A hydraulic cylinder that folds a sprayer wing pulls on a 30 mm pin held by a pair of plates; this is one of them. Take the pin's axis as datum. The plate lies flat on the side of a 120 mm square beam with corners of 12 mm radius, which is centred on the pin's height and ends 130 mm inboard of it. The beam's sides, and so the inner faces of the pair, are 120 mm apart, with a 116 mm wide cylinder eye between them. The pull is 86 kN for the pair, straight outward along the beam. An M8 bolt 29 mm above the pin's axis stops the pin from turning. Forty a year are needed, for outdoor use.

Each plate takes half the pull, 43 kN. In 12 mm S355 the pin bears with 43,000 / (30 × 12) = 119 MPa.

The plate is 84 mm high. The beam's side is flat over 120 - 2 × 12 = 96 mm, which leaves 6 mm free above and below, enough for a 5 mm fillet weld. At the pin, the section loses the 30 mm hole and the 8 mm keeper hole: 46 × 12 = 552 mm², or 78 MPa. Beyond the hole 33 mm of plate remains, so tear-out stays near 54 MPa.

The tail runs 310 mm inboard, of which 180 mm lies on the beam and gives long welds in line with the pull. The nose has 40 mm radii.

The outline is laser-cut. The pin hole is reamed together with its twin after welding, because weld shrinkage would otherwise put the two out of line.

The part in CadQuery (millimetres):

```python
"""Anchor plate."""

import cadquery as cq

PLATE = 12
KEEPER_R = 29
EYE_D = 30

plate = (
    cq.Workplane("YZ")
    .moveTo((48 - 310) / 2, 0)
    .rect(310 + 48, 2 * 42)
    .extrude(PLATE / 2, both=True)
)
plate = plate.edges("|X and <Y").fillet(10)
plate = plate.edges("|X and >Y").fillet(40)

holes = (
    cq.Workplane("YZ")
    .circle(EYE_D / 2)
    .moveTo(0, KEEPER_R)
    .circle(8 / 2)
    .extrude(PLATE / 2, both=True)
)

result = plate.cut(holes)
```
